This is the near side wall of a knife housing on a felling head. It joins two flat plates, 96 mm apart, and keeps brush away from the knife behind it.

Take x to the rear from the knife pivots' line, and y outward from the middle. The plates' edge runs through (178, 118), (86, 272), (36, 314) and (-60, 314), with rounded corners. Inside, the withdrawn knife has a 22 mm round corner centred on (102, 168). Two 20 mm spacers stand at (60, 258) and (-44, 294). At the rear the wall meets the side of a box at x 272, y 54. The front must stay open for the blade.

The wall also carries a hand valve of 1.5 kg near the box, 76 mm long and 72 mm high. Its four M5 screws form a 64 x 54 mm pattern, centred 11 mm above mid-height. Yearly need: 150.

The wall has to follow a bent edge, and one folded strip does that without corner welds. I laser-cut 5 mm S355, 96 mm high, and fold it three times with a 10 mm inner radius.

Its outer face stays about 4 to 7 mm inside the plates' edges, which leaves a ledge for the fillet welds above and below. On the inside it clears the knife's round corner by about 8 mm. It stops at x -28, 6 mm before the front spacer, so the blade's way out stays open.

The valve sets the first flat. From the box to the first fold there are 112 mm, enough for the 76 mm body to lie on flat metal. Its top comes 11 + 36 = 47 mm above mid-height, only 1 mm below the upper plate, where a fillet weld would hold it off the wall. So the upper weld is left out behind the valve, from 25 to 115 mm from the box. Its four holes are tapped M5 straight into the wall: 5 mm of thread is one diameter, enough for a 1.5 kg valve, and no nuts are needed inside the closed housing. They are tapped after welding.

The last flat also has a slot of 52 x 24 mm.

The model, in CadQuery:

```python
"""Housing rim, drawn upside down: z points down from mid-height, and y outward.

x starts 86 mm in front of the knife pivots' line.
"""

from math import atan2, cos, degrees, radians, sin
import cadquery as cq

KNIFE_Z = -606
KNIFE_ROOM = 96
RIM_PATH, RIM_T, RIM_R, RIM_WINDOW = [(356.5, 51.5), (261, 110), (166, 266), (119, 305), (58, 305)], 5, 10, (86, 24, 52)
LOCK_AT = 70
LOCK_Z = -595
LOCK_SCREWS = (64, 54)


def polar(r, angle, about=(0, 0)):
    return about[0] + r * cos(radians(angle)), about[1] + r * sin(radians(angle))


def heading(a, b):
    return degrees(atan2(b[1] - a[1], b[0] - a[0]))


def beside(path, gap):
    """The polyline that runs gap to the left of path."""
    ways = [heading(a, b) for a, b in zip(path, path[1:])]
    turns = [(b - a + 180) % 360 - 180 for a, b in zip(ways[:1] + ways, ways + ways[-1:])]
    return [polar(gap / cos(radians(turn / 2)), way + turn / 2 + 90, p) for p, way, turn in zip(path, ways[:1] + ways, turns)], turns


def strip(path, t, r, width):
    """A sheet t thick and width wide, bent with inner radius r along the centre line path."""
    sides, bends = [], []
    for side in (1, -1):
        points, turns = beside(path, side * t / 2)
        sides += points[::side]
        bends += [(p, r if turn * side > 0 else r + t) for p, turn in zip(points, turns) if turn]
    sheet = cq.Workplane("XY", origin=(0, 0, -width / 2)).polyline(sides).close().extrude(width)
    for p, radius in bends:
        sheet = sheet.edges(cq.selectors.NearestToPointSelector((*p, 0))).fillet(radius)
    return sheet


LOCK_WAY = heading(*RIM_PATH[:2])
LOCK_FACE = cq.Plane(
    origin=(*polar(RIM_T / 2, LOCK_WAY - 90, polar(LOCK_AT, LOCK_WAY, RIM_PATH[0])), KNIFE_Z - LOCK_Z),
    xDir=(*polar(-1, LOCK_WAY), 0),
    normal=(*polar(1, LOCK_WAY - 90), 0),
)


def rim():
    x, width, height = RIM_WINDOW
    window = (
        cq.Workplane("XZ", origin=(x, RIM_PATH[-1][1], 0))
        .slot2D(height, width, 90)
        .extrude(RIM_T, both=True)
    )
    return strip(RIM_PATH, RIM_T, RIM_R, KNIFE_ROOM).cut(window)


lock_holes = (
    cq.Workplane(LOCK_FACE)
    .rarray(*LOCK_SCREWS, 2, 2)
    .circle(5 / 2)
    .extrude(-2 * RIM_T)
)

result = rim().cut(lock_holes)
```
